The air cap of a spray gun must not leak where it meets the head, though the two are parted every day. Distances run rearward from the back of the cap's flange.

1. The flange is 36.6 mm across. Behind it the cap has a neck, 32 mm across from 0 to 2 mm, then a rim 33.4 mm across.
2. The head's flat front face, 33.6 to 36.5 mm across, stops at 1.4 mm when the cap is clamped.
3. A ring with a 38.2 mm bore surrounds the joint.
4. Hold air at 0.65 bar in use, and 3.5 bar if the gun is put on the wrong supply.
5. The seal must stay on the cap when it comes off, bear splashes of thinner and need little clamping force.
6. 20,000 a year, at very low cost.

A flat gasket suits the two plain faces. I die-cut it from closed-cell polyethylene foam, 2 mm thick. The clamped gap of 1.4 mm squeezes it by 30%, with far less force than solid plastic would need. Polyethylene also bears splashes of thinner better than common rubbers.

The inside is 32 mm, the size of the neck. To fit it, the foam stretches 4% over the 33.4 mm rim and drops into the 2 mm space, where the rim keeps it when the cap is taken off.

The outside is 38 mm. That covers the whole of the head's face and leaves 0.1 mm all round inside the ring, which backs the foam if pressure pushes it outward. Whether it holds 3.5 bar is to be tested.

The part in CadQuery (millimetres):

```python
"""Cap seal."""

import cadquery as cq

GASKET_T = 2
CAP_SEAL = (32, 38)


def tube(inner, outer, length):
    return cq.Workplane("XY").circle(outer / 2).circle(inner / 2).extrude(length)


result = tube(*CAP_SEAL, GASKET_T)
```
